- Job: pressure tube, guide housing and mounting block of a guided air cylinder. 3,000 a year.
- Datum: cylinder axis and front face. Bore 40 mm; guide axes 45 mm to each side.
- Along the bore: travel 200.1, piston stack 14, two bumpers of 3, front cover 6.8, rear cover 5.7 mm. Covers seal on 41 mm and are held by DIN 472-42 rings, bearing 5.7 mm inside each end.
- Guide bushes, each 16 mm long: 26 mm outside at the front face, 24 mm outside ending 68 mm deep. 20 mm rods run on out of the rear.
- Side frame: M8 on 200 x 54 mm, 6 mm dowels 160 mm apart on one bolt line. Rear: M8 on 90 x 38 mm.
- Two Rc 1/8 ports on one face, feeding the rooms round the bumpers.
- Two magnetic switch grooves, 6.4 wide, 5.2 mouth, 4.7 mm deep.
- Two T-slots for M3 square nuts in the port face, 54 mm to each side of the axis: 6 wide, 3.5 mouth, 5.5 mm deep.
- 1.0 MPa, proof 1.5 MPa. Room 140 x 60 mm across.

The switch grooves and the three bores all run the full length, so one extruded section in 6063-T6 carries them. It is sawn, the bore broached and honed, the ends and holes machined, and the whole hard anodised.

Length: 200.1 + 14 + 6 + 12.5 + 2 x 5.7 = 244 mm. The section is 124 x 51 mm, with troughs and recesses where no bore needs metal.

The switch grooves lie on a 45 degree face, their floors 3.3 mm from the 41 mm seats. Hoop stress there at proof is 1.5 x 20.5/3.3 = 9 MPa.

Each end steps 42, 41, 40 mm with 30 degree lead-ins, so the gaskets slide in uncut. Each guide bush has its own shoulder, with a 24.5 mm grease room between.

A 3 mm drilling leads from each port into the 41 mm seat. The rear one is skewed forward, because a straight one would meet the cover's gasket.

The part in CadQuery (millimetres):

```python
"""Body."""

from math import cos, radians, sin, sqrt, tan
import cadquery as cq

BORE = 40
GUIDE_PITCH = 90
EDGE = 0.3
DRILL_POINT, LEAD_ANGLE = 140, 30
TAP_DRILL = {8: 6.8, 12: 10.2}
LENGTH, HEIGHT, PORT_FACE, BACK_FACE, CORNER = 244, 124, 25, 26, 2
FLANK, DIE_R, ROOT_R = 30, 0.4, 1.5
TROUGH_W, TROUGH_DEPTH, HUMP_R, BULGE_R = 28.5, 6, 16.5, 18
CHANNEL_Z, CHANNEL_W, CHANNEL_FLOOR, RECESS_FLOOR, RECESS_FOOT = 36, 12, 20, 13, 25
SLOT_Z, SLOT_MOUTH, SLOT_W, SLOT_LIP, SLOT_DEPTH = 54, 3.5, 6, 1.3, 5.5
SWITCH_ANGLE, SWITCH_FACE, SWITCH_FLOOR, SWITCH_PLACES = 45, 28.5, 23.8, (-2.5, 6.5)
SWITCH_W, SWITCH_LIP, SWITCH_LAND = 6.4, 0.6, 0.7
RING_BORE, SEAT_LEAD = 42, 0.4
RING_BORE_DEPTH, SEAT_D, FRONT_SEAT, REAR_SEAT = 7, 41, 16, 14
COVER_SUNK, RING_GROOVE_D, RING_GROOVE_W = 5.7, 44.5, 1.85  # DIN 472 - 42 grooves, with its edge margin of 3.8
GUIDE_HOLE_D, BUSH_SEAT_DEPTH, GREASE_ROOM_D, INNER_LEAD = 22, 68, 24.5, 0.2
MOUNT_M, MOUNT_THREAD, MOUNT_DRILL = 8, 20, 24
MOUNT_X = 38  # rear mounting, M8 on 90 x 38, on a base with two 22 holes for the guide rods
SIDE_Y, SIDE_Z = 200, 54  # side mounting on a plain base: M8 on 200 x 54 in the flat back face
DOWEL_D, DOWEL_CORE, DOWEL_DEPTH, DOWEL_DRILL, DOWEL_PITCH = 6, 5.8, 8, 10, 160  # H7, for ISO 2338 pins
PORT_D = 9.728
PORT_CORE = 8.2
PORT_YS, PORT_Z = (14, LENGTH - 10), -21
PORT_THREAD, PORT_DRILL = 9.6, 11
PASSAGE_D, PASSAGE_ANGLE, PASSAGE_SKEWS, PASSAGE_START, PASSAGE_L = 3, 25, (0, 40), 5, 14  # from each port to the room round a bumper
GUIDE_BUSH_D = 24
FRONT_BUSH_D = 26
GUIDE_BUSH_L = 16
GUIDE_ZS = (GUIDE_PITCH / 2, -GUIDE_PITCH / 2)
RING_GROOVE_YS = (COVER_SUNK - RING_GROOVE_W, LENGTH - COVER_SUNK)
INNER_BUSH_Y = BUSH_SEAT_DEPTH - GUIDE_BUSH_L
PASSAGE_WAYS = [
    (-cos(radians(PASSAGE_ANGLE)),
     -sin(radians(PASSAGE_ANGLE)) * sin(radians(skew)),
     sin(radians(PASSAGE_ANGLE)) * cos(radians(skew)))
    for skew in PASSAGE_SKEWS
]
LEAD = tan(radians(LEAD_ANGLE))


def point_length(d):
    return d / 2 / tan(radians(DRILL_POINT / 2))


def blind_hole(d, core, thread, drilled):
    """A tapped or reamed hole under z = 0, with its countersink and drill point."""
    return (
        cq.Workplane("XZ")
        .polyline([(0, 0), (0, -drilled - point_length(core)), (core / 2, -drilled), (core / 2, -thread),
                   (d / 2, -thread), (d / 2, -EDGE), (d / 2 + EDGE, 0)])
        .close()
        .revolve(360, (0, 0, 0), (0, 1, 0))
        .val()
    )


def seat(d, top, floor, lead=SEAT_LEAD):
    """The profile of a bored step, with its lead-in, as points (radius, depth)."""
    return [(d / 2 + lead, top), (d / 2, top + lead / LEAD), (d / 2, floor)]


def turned(profile):
    """A solid turned about the Y axis from points (radius, y)."""
    return cq.Workplane("XY").polyline(profile).close().revolve(360, (0, 0, 0), (0, 1, 0))


def body_section():
    """The outline of the extrusion, about the cylinder's axis."""
    slope, recess_top = tan(radians(FLANK)), CHANNEL_Z + CHANNEL_W / 2
    bevel, lip = SWITCH_FACE * sqrt(2), SWITCH_FACE - SWITCH_LAND
    guides = [(0, z) for z in GUIDE_ZS]
    recess = (
        cq.Sketch()
        .polygon([(PORT_FACE, recess_top), (RECESS_FLOOR, recess_top - (PORT_FACE - RECESS_FLOOR) * slope),
                  (RECESS_FLOOR, RECESS_FOOT), (bevel - RECESS_FOOT, RECESS_FOOT), (PORT_FACE, bevel - PORT_FACE),
                  (PORT_FACE, recess_top)])
        .push([(0, GUIDE_PITCH / 2)])
        .circle(BULGE_R, mode="s")
        .reset()
    )
    half, mouth = SWITCH_W / 2, SWITCH_W / 2 - SWITCH_LIP
    switch_groove = [
        (SWITCH_FLOOR, -half), (lip - SWITCH_LIP, -half), (lip, -mouth), (SWITCH_FACE + 1, -mouth),
        (SWITCH_FACE + 1, mouth), (lip, mouth), (lip - SWITCH_LIP, half), (SWITCH_FLOOR, half), (SWITCH_FLOOR, -half),
    ]
    # T-slots for M3 square nuts, DIN 562
    t_slot = [
        (-SLOT_DEPTH, -SLOT_W / 2), (-SLOT_LIP, -SLOT_W / 2), (-SLOT_LIP, -SLOT_MOUTH / 2), (0, -SLOT_MOUTH / 2),
        (0, SLOT_MOUTH / 2), (-SLOT_LIP, SLOT_MOUTH / 2), (-SLOT_LIP, SLOT_W / 2), (-SLOT_DEPTH, SLOT_W / 2),
        (-SLOT_DEPTH, -SLOT_W / 2),
    ]
    channel_depth = PORT_FACE - CHANNEL_FLOOR
    return (
        cq.Sketch()
        .push([((PORT_FACE - BACK_FACE) / 2, 0)])
        .rect(BACK_FACE + PORT_FACE, HEIGHT)
        .reset()
        .vertices()
        .chamfer(CORNER)
        .reset()
        .push([(0, (HEIGHT - TROUGH_DEPTH) / 2)])
        .trapezoid(TROUGH_W, TROUGH_DEPTH, 90 - FLANK, angle=180, mode="s")
        .reset()
        .push([(0, -(HEIGHT - TROUGH_DEPTH) / 2)])
        .trapezoid(TROUGH_W, TROUGH_DEPTH, 90 - FLANK, mode="s")
        .reset()
        .push([(PORT_FACE - channel_depth / 2, -CHANNEL_Z)])
        .trapezoid(CHANNEL_W, channel_depth, 90 - FLANK, angle=90, mode="s")
        .reset()
        .push(guides)
        .circle(HUMP_R)
        .reset()
        .clean()
        .face(recess, mode="s")
        .push([cq.Location((0, 0, 0), (0, 0, 1), SWITCH_ANGLE) * cq.Location((0, place, 0)) for place in SWITCH_PLACES])
        .polygon(switch_groove, mode="s")
        .reset()
        .push([(PORT_FACE, SLOT_Z), (PORT_FACE, -SLOT_Z)])
        .polygon(t_slot, mode="s")
        .reset()
        .clean()
        .vertices()
        .filter(lambda v: abs(v.X - CHANNEL_FLOOR) > 1e-3)
        .fillet(DIE_R)
        .reset()
        .vertices()
        .filter(lambda v: abs(v.X - CHANNEL_FLOOR) < 1e-3)
        .fillet(ROOT_R)
        .reset()
    )


mount = blind_hole(MOUNT_M, TAP_DRILL[MOUNT_M], MOUNT_THREAD, MOUNT_DRILL)
port = blind_hole(PORT_D, PORT_CORE, PORT_THREAD, PORT_DRILL)
dowel = blind_hole(DOWEL_D, DOWEL_CORE, DOWEL_DEPTH, DOWEL_DRILL)
front, rear = (
    seat(RING_BORE, 0, RING_BORE_DEPTH) + seat(SEAT_D, RING_BORE_DEPTH, depth) for depth in (FRONT_SEAT, REAR_SEAT)
)
front += seat(BORE, FRONT_SEAT, LENGTH - REAR_SEAT - SEAT_LEAD / LEAD)
rear += [(BORE / 2 + SEAT_LEAD, REAR_SEAT)]
rear_face = cq.Plane((0, LENGTH, 0), (1, 0, 0), (0, 1, 0))
back = cq.Plane((-BACK_FACE, LENGTH / 2, 0), (0, 1, 0), (-1, 0, 0))

body = cq.Workplane("XZ", origin=(0, LENGTH, 0)).placeSketch(body_section()).extrude(LENGTH)

# Cover seats and ring grooves
body = body.cut(turned([(0, 0)] + front + [(r, LENGTH - y) for r, y in reversed(rear)] + [(0, LENGTH)]))
for y in RING_GROOVE_YS:
    body = body.cut(cq.Workplane("XZ", origin=(0, y, 0)).circle(RING_GROOVE_D / 2).extrude(-RING_GROOVE_W))

# Bush seats, H7, each with its own shoulder, and the grease room between them
guide_bore = turned(
    [(0, 0)]
    + seat(FRONT_BUSH_D, 0, GUIDE_BUSH_L)
    + [(GREASE_ROOM_D / 2, GUIDE_BUSH_L), (GREASE_ROOM_D / 2, INNER_BUSH_Y)]
    + seat(GUIDE_BUSH_D, INNER_BUSH_Y, BUSH_SEAT_DEPTH, INNER_LEAD)
    + [(GUIDE_HOLE_D / 2, BUSH_SEAT_DEPTH), (GUIDE_HOLE_D / 2, LENGTH), (0, LENGTH)]
)
for z in GUIDE_ZS:
    body = body.cut(guide_bore.translate((0, 0, z)))

# Rear and side mounting
body = body.cut(
    cq.Workplane(rear_face)
    .rarray(MOUNT_X, GUIDE_PITCH, 2, 2)
    .eachpoint(lambda loc: mount.moved(loc), useLocalCoordinates=True)
)
body = body.cut(
    cq.Workplane(back)
    .rarray(SIDE_Y, SIDE_Z, 2, 2)
    .eachpoint(lambda loc: mount.moved(loc), useLocalCoordinates=True)
)
body = body.cut(
    cq.Workplane(back)
    .pushPoints([(-DOWEL_PITCH / 2, SIDE_Z / 2), (DOWEL_PITCH / 2, SIDE_Z / 2)])
    .eachpoint(lambda loc: dowel.moved(loc), useLocalCoordinates=True)
)

# Ports
body = body.cut(
    cq.Workplane("YZ", origin=(PORT_FACE, 0, 0))
    .pushPoints([(y, PORT_Z) for y in PORT_YS])
    .eachpoint(lambda loc: port.moved(loc), useLocalCoordinates=True)
)
for y, way in zip(PORT_YS, PASSAGE_WAYS):
    start = cq.Plane(origin=(PORT_FACE - PASSAGE_START, y, PORT_Z), normal=way)
    body = body.cut(cq.Workplane(start).circle(PASSAGE_D / 2).extrude(PASSAGE_L))

result = body
```
